Seal a motor's power lead where it passes through a plastic cover. The seal sits in a chamber that closes over it from above. Measured from the lead's axis:

- Lead jacket 6.5 mm across.
- Chamber walls at 5.5 to each side, roof 5.7 above, a soft gasket 4.5 below.
- Chamber 5 mm long, with an 8 mm wide mouth in front and a 6.5 mm opening behind.
- Closing the cover must press the seal onto lead, walls, roof and gasket at once, with no other part to tighten.
- It is slipped on the lead before the cores are soldered.
- IP65 at about 110 °C.

100,000 are needed each year.

Closing the cover is the only force available, so the block is made larger than its chamber: 11.6 mm wide against 11, and 10.8 high against 10.2. Its bore is 6 mm on the 6.5 mm jacket.

Rubber changes shape but hardly its volume, so it needs somewhere to go. The block is therefore only 3.5 mm long in a 5 mm chamber. Its volume is (11.6 x 10.8 − 28) x 3.5 = 340 mm³, and the chamber round the lead holds (11 x 10.2 − 33) x 5 = 395 mm³. It fills about 86%, so the cover can close fully.

The underside is flat and lies on the gasket. The corners have 0.5 mm radii.

Silicone stands the heat and keeps pressing. The shape is the same along its whole length, so a simple compression mould, parted at an end face, makes it.

The part in build123d (millimetres):

```python
"""Power grommet. Taller and wider than its nest, so that the outlet cover squeezes it onto the lead; z runs along the lead"""

from build123d import *

INSIDE_R = 0.5
GROMMET_GRIP = 0.3
GROMMET_BORE = 6
OUTLET_H = 12
OUTLET_WALL = 1.8
LEAD_HEIGHT = 4.5
NEST_W = 11
POWER_GROMMET_T = 3.5

with BuildPart() as grommet:
    with BuildSketch():
        with Locations((0, -LEAD_HEIGHT)):
            RectangleRounded(NEST_W + 2 * GROMMET_GRIP, OUTLET_H - OUTLET_WALL + 2 * GROMMET_GRIP, INSIDE_R, align=(Align.CENTER, Align.MIN))
        Circle(GROMMET_BORE / 2, mode=Mode.SUBTRACT)
    extrude(amount=POWER_GROMMET_T)

result = grommet.part
```
